This half of a toy's gearbox holds the whole train while it is meshed; a right half then closes it. Datum is the worm wheel's axis on the joint face. The wheel's pin is 2.5 mm, and its 5 mm collar ends 9.3 mm from the joint, in this half. Idler pins of 2 mm, whose gears' hubs begin 8.9 mm past the joint, lie 11.25 mm to either side, and 2.5 mm crank shafts 27.5 mm to either side; the crank gears' shoulders are 7.4 mm past the joint, in the right half. A size 130 motor (25 long, 20 across, 15 mm over flats) lies along the row, 10 mm above it, and starts at 11 mm. Outside, a 34 x 24 mm circuit board sits centrally, its back 12.2 mm from the joint. Two 4.4 mm pegs in the body carry the box at (-37, -8) and (39.7, -3). A jig pin must reach a 1.4 mm hole in each crank gear, 4.5 mm from its shaft: at (-27.03, -4.48) and (27.97, -4.48), as the row is tilted 6 degrees in the toy. Tooth forces stay near 7 N. A held leg puts 27.5 N on a crank's pin at mid-stroke, 19 mm from the joint, before the clutch slips; guards in the body back the cranks when a leg is forced harder. The train is greased, the motor gets warm, and 100,000 are built a year.

Tooth forces of 7 N are small. The cranks load the case more: the shaft's bearing in this wall lies 9.7 mm from the joint and its other one 14.5 mm past it, so 27.5 N on a pin becomes 27.5 x 33.5 / 24.2 = 38 N here. On 2.5 x 3.1 mm that is 5 MPa, and ABS yields at about 40 MPa. So a 1.1 mm ABS wall is enough, and the work goes into holding loose parts during assembly. Each crank shaft stands in a tube that starts at the outer wall and runs 7.2 mm past the joint. It keeps the shaft upright before the right half is on, and its end seats the gear with 0.2 mm of play. The idler pins stand in blind posts. Ribs form a cradle for the motor's flat side.

The wall has a hole beside each crank shaft for the jig's pin. It is 1.4 mm, like the gear's, so the pin is made 1.3 mm. Over the motor's upper flat the case is open, and two vents in the face help to cool it.

Three screw bosses close the box. On the outside their wells take the body's pegs, so two of them serve twice. Two more bosses hold the board, small posts back it where plugs are pressed in, and forks guide the wires. All of this draws square to the joint, so a two-plate mould does it.

The part in CadQuery (millimetres):

```python
"""Gearbox left."""

from math import cos, radians, sin, tan
import cadquery as cq

WALL, RIB, DRAFT = 1.0, 1.0, 0.6
PLAY, LEAD = 0.1, 0.3  # between a moulding and its seat, a side; a hole's lead-in
PILOT = 1.9
BOSS = 4.6
WELL = 4.7
SPIGOT = 0.8  # how far a boss enters the other half
PIN, SLIP = 2.0, 0.05  # ISO 2338 pins, and the play in their holes
MODULE = 0.5
FACE = 3
WHEEL, PINION, IDLER, CRANK_GEAR = 30, 10, 35, 30  # teeth: 90 to 1
WORM_PITCH_D = 5
IDLER_X, WORM_Y = MODULE * (PINION + IDLER) / 2, (MODULE * WHEEL + WORM_PITCH_D) / 2
CRANK_X = IDLER_X + MODULE * (IDLER + CRANK_GEAR) / 2
TRAIN_TILT = 6
IDLER_PIN = 10
RUN = 0.2
SHAFT = 2.5
HUB = 4.4
CASE, CASE_WALL, CASE_SPLIT, SPUR_AT = 13.2, 1.1, 2, -11.4  # across the gearbox, left positive
GEAR_SEAT = SPUR_AT + 2 * FACE
TIMING, TIMING_AT = 1.4, 4.5  # a jig's pin stands in this hole of each crank gear and of the case while the train is meshed
IDLER_SEAT = IDLER_PIN - CASE - CASE_SPLIT  # the floor of an idler pin's hole, from the open face
CASE_OUTLINE = ((-36, -8.3, 8), (-11, -9.6, 20), (11, -9.6, 20), (36.1, -8.3, 8), (36.1, 17.6, 0.3), (9.6, 17.6, 1), (9.6, 13.6, 1.5), (-5, 13.6, 2), (-9, 9.6, 3), (-36, 8.3, 8))  # x, y, radius
CASE_SCREWS, CASE_THREAD = ((-37, -8), (39.7, -3), (-20, 13)), 6  # the torso's pegs enter the wells of the first two; the depth of their bosses
MOTOR_X = 11
MOTOR_D = 20
MOTOR_FLATS = 15
MOTOR_LONG = 25
MOTOR_NOSE = 6
MOTOR_END = 10
MOTOR_TAGS = (3.5, 2.2, 2.5)  # on the upper flat of its end cap: from the middle, from the end, high
MOTOR_VENTS = ((1, 10), (15.5, 23.5))  # in both faces of the gearbox, along the motor
CLUTCH_SPRING = (0.5, 4.6, 5.8, 9.3)
THRUST_WASHER = (2.7, 6, 0.5)  # ISO 7089 M2.5, between that spring and the wheel
WHEEL_AT = CASE_SPLIT - FACE / 2
WHEEL_HUB = FACE + 0.5
PIN_COLLAR = (5, 1)
SPRING_AT = WHEEL_AT + WHEEL_HUB + THRUST_WASHER[2]
COLLAR_AT = SPRING_AT + CLUTCH_SPRING[2]
WIRE_FORKS, FORK_HIGH = ((-21.5, 7.5, -15), (23.8, 10.5, 40), (21.5, -7.2, -15)), 2.8  # on the gearbox's left face, for the leads of lamp, motor and switch: x, y, angle
BOARD_HOLES = ((0, -8), (0, 8))
BOARD_BORE = 5.8
BOARD_SEAT = CASE + 1
SOCKETS = {"Cell": (2, 4.2, 1.4, (7, -8.4), 180), "Motor": (3, 5.4, 1.4, (13.4, 6.5), 270), "Switch": (4, 6.6, 1.4, (13.4, -6), 270), "Lamp": (5, 7.8, 1.4, (-13.4, 6.5), 90),
           "Speaker": (2, 4.5, 1.1, (-7, -8.4), 180)}
WIRE = 0.65  # AWG 28, as the plugs take


def post(at, d, z0, z1, draft=DRAFT):
    high = abs(z1 - z0)
    foot, up = cq.Vector(at[0], at[1], z0), cq.Vector(0, 0, 1 if z1 > z0 else -1)
    if draft:
        solid = cq.Solid.makeCone(d / 2, d / 2 + high * tan(radians(draft)), high, foot, up)
    else:
        solid = cq.Solid.makeCylinder(d / 2, high, foot, up)
    return cq.Workplane(obj=solid)


def lead_in(at, d, z0, z1):
    return post(at, d - 0.2, z0 + (LEAD + 0.1) * (1 if z1 > z0 else -1), z0, 45)


def bore(at, d, z0, z1, lead=False):
    """A plain hole from its mouth at z0."""
    hole = post(at, d, z0, z1, 0)
    return hole.union(lead_in(at, d, z0, z1)) if lead else hole


def deep_bore(at, d, z0, z1):
    """A drafted hole from its mouth at z0, with a lead-in."""
    hole = post(at, d - 2 * abs(z1 - z0) * tan(radians(DRAFT)), z1, z0)
    return hole.union(lead_in(at, d, z0, z1))


def block(x0, x1, y0, y1, z0, z1):
    high = abs(z1 - z0)
    grow = high * tan(radians(DRAFT))
    root = cq.Plane(((x0 + x1) / 2, (y0 + y1) / 2, z1), (1, 0, 0), (0, 0, 1 if z0 > z1 else -1))
    return cq.Workplane(root).rect(abs(x1 - x0) + 2 * grow, abs(y1 - y0) + 2 * grow).extrude(high, taper=DRAFT)


def case_outline(grow):
    points = [cq.Vector(x, y, 0) for x, y, _ in CASE_OUTLINE]
    plan = cq.Face.makeFromWires(cq.Wire.makePolygon(points, close=True))
    for point, (_, _, r) in zip(points, CASE_OUTLINE):
        corner = min(plan.Vertices(), key=lambda v: (v.Center() - point).Length)
        plan = plan.fillet2D(r, [corner])
    return cq.Workplane(obj=plan.outerWire()).toPending().offset2D(grow)


def motor_end_seat():
    return cq.Workplane("YZ", origin=(MOTOR_X + MOTOR_LONG - 1, WORM_Y, 0)).circle(MOTOR_END / 2 + 0.05).extrude(4)


def motor_window():
    """The motor's upper flat lies open, which cools it, and its tags stand out here."""
    return block(MOTOR_X + 1.5, MOTOR_X + MOTOR_LONG - 0.2, WORM_Y + MOTOR_FLATS / 2 - 0.5, WORM_Y + MOTOR_D, MOTOR_TAGS[0] + 2.5, -1)


def make_gearbox():
    """Built with its open face on XY. The left half carries the whole train while it is meshed, and outside the sound board. The train is greased."""
    high = CASE - CASE_SPLIT
    floor, slope = high - CASE_WALL, high * tan(radians(DRAFT))
    spur, tube = SPUR_AT - CASE_SPLIT, GEAR_SEAT + RUN - CASE_SPLIT  # the spur gears' far face and the ends of the shafts' tubes, from the open face
    case = case_outline(CASE_WALL + slope).extrude(high, taper=DRAFT)
    for at in CASE_SCREWS:
        case = case.union(post(at, WELL + 2, high, 0))
    case = case.cut(case_outline(slope).extrude(floor, taper=DRAFT))

    for x in (-CRANK_X, CRANK_X):  # tubes that hold the shafts upright and seat their gears
        timing = (x + TIMING_AT * sin(radians(TRAIN_TILT)), -TIMING_AT * cos(radians(TRAIN_TILT)))
        case = (
            case.union(post((x, 0), SHAFT + 2.5, tube, floor))
            .cut(post((x, 0), SHAFT + RUN, floor - 2, tube))
            .cut(bore((x, 0), SHAFT + RUN, floor - 2, high))
            .cut(lead_in((x, 0), SHAFT + 2 * RUN, tube, high))
            .cut(bore(timing, TIMING, floor, high))
        )
    case = case.cut(block(CRANK_X - HUB, CRANK_X + HUB, WORM_Y - MOTOR_FLATS / 2 - SLIP, WORM_Y, floor, tube))  # a flat under the motor
    for x in (-IDLER_X, IDLER_X):
        case = (
            case.union(post((x, 0), PIN + 2 * RIB, spur + FACE + 1.7, floor))
            .cut(bore((x, 0), PIN + SLIP, spur + FACE + 1.7, IDLER_SEAT, True))
            .cut(post((x, 0), PIN, IDLER_SEAT + WALL, high))
        )
    thrust = COLLAR_AT + PIN_COLLAR[1] + RUN - CASE_SPLIT
    case = case.union(post((0, 0), PIN_COLLAR[0], thrust, floor)).cut(bore((0, 0), SHAFT + RUN, thrust, high, True))

    # the motor's cradle
    cradle = (
        block(MOTOR_X - 1.3, MOTOR_X - 0.25, 3.5, 17.4, -6, floor)
        .union(block(MOTOR_X - 2, MOTOR_X - 0.35, WORM_Y + 3.9, 18.1, 0, floor + 0.1))
        .cut(block(MOTOR_X - 3, MOTOR_X + 1, WORM_Y - MOTOR_NOSE / 2 - 0.05, WORM_Y + MOTOR_NOSE / 2 + 0.05, MOTOR_NOSE / 2 + 0.05, -6))
        .union(block(MOTOR_X + 5, MOTOR_X + 11, 1.2, WORM_Y - MOTOR_FLATS / 2 - 0.2, -5, floor))
    )
    case = case.union(cradle)

    for at in CASE_SCREWS:
        case = (
            case.union(post(at, BOSS, PLAY - SPIGOT, 0.1))
            .cut(post(at, WELL, CASE_THREAD, high))
            .cut(deep_bore(at, PILOT, PLAY - SPIGOT, high))
        )
    for at in BOARD_HOLES:
        case = (
            case.union(post(at, BOSS, BOARD_SEAT - CASE_SPLIT, high))
            .union(post(at, BOSS, BOARD_SEAT - CASE_SPLIT - BOARD_BORE - WALL, floor))
            .cut(deep_bore(at, PILOT, BOARD_SEAT - CASE_SPLIT, BOARD_SEAT - CASE_SPLIT - BOARD_BORE))
        )
    for *_, at, _ in SOCKETS.values():  # these back the board where a plug is pressed in
        case = case.union(post(at, PIN + RIB / 2, BOARD_SEAT - CASE_SPLIT, high))
    for x, y, angle in WIRE_FORKS:
        for way in (-1, 1):
            prong = block(-CASE_WALL, CASE_WALL, way * (WIRE + PLAY), way * (WIRE + PLAY + CASE_WALL), high + FORK_HIGH, high)
            case = case.union(prong.rotate((0, 0, 0), (0, 0, 1), angle).translate((x, y, 0)))

    case = case.cut(motor_end_seat()).cut(motor_window())
    for x0, x1 in MOTOR_VENTS:
        case = case.cut(block(MOTOR_X + x0, MOTOR_X + x1, WORM_Y, WORM_Y + 6, floor - PLAY, high))
    return case


result = make_gearbox()
```
